- Covers the head of an ultrasonic wall sensor on the nose of a pool robot.
- Datum: the nose face, on the sensor's axis, with z outward.
- Sensor head: a flange 19 mm in diameter and 1 mm thick on the nose face, then a 10 mm diameter face that ends at z = 3 mm.
- The sensor works at 1 MHz in water and must send and receive through this part, with no air between them.
- Hoses and leaves slide past and must not catch.
- Works 2.5 m deep in chlorinated water; dries in the sun.
- Quantity: 20,000 a year.

The part must stay closely coupled to the sensor and leave no edge for a hose to catch. I make it a solid cone, 23 mm across and 7.3 mm high, which covers the 19 mm flange by 2 mm all round. The rim is only about 1.2 mm high.

The back has a stepped seat that copies the sensor head with 0.15 mm of radial clearance. Adhesive fills that gap and wets the sensor's face, which keeps air out of the sound path. Seat and sensor head can each be 0.1 mm off on the diameter. With a radial clearance of only 0.04 mm, which is 0.08 mm on the diameter, they would at worst overlap by 0.12 mm, and the cone would jam before it reached the sensor's face. The 0.15 mm gives 0.3 mm on the diameter and leaves at least 0.1 mm of it for the adhesive.

ASA stands up to sun and pool water, and injection moulding forms cone and seat in one shot with a plain two-part tool. Up to 4.3 mm of plastic lies ahead of the sensor's face. The loss of range through it has to be tested.

CAD program (CadQuery, mm):

```python
"""Sensor cone. Bonded on the sonar's head."""

import cadquery as cq

SENSOR_D = 23
SONAR_D, SONAR_H, SONAR_FLANGE = 10, 3, (19, 1)


def sonar_head(play=0.0):
    r, (flange, t) = SONAR_D / 2 + play, SONAR_FLANGE
    return [(flange / 2 + play, 0), (flange / 2 + play, t), (r, t), (r, SONAR_H), (0, SONAR_H)]


result = (
    cq.Workplane("XZ")
    .polyline([(0, 7.3), (0.8, 7.2), (SENSOR_D / 2 - 0.1, 1.2), (SENSOR_D / 2, 0), *sonar_head(0.15)])  # the play leaves room for adhesive at the worst tolerances
    .close()
    .revolve(360, (0, 0, 0), (0, 1, 0))
)
```
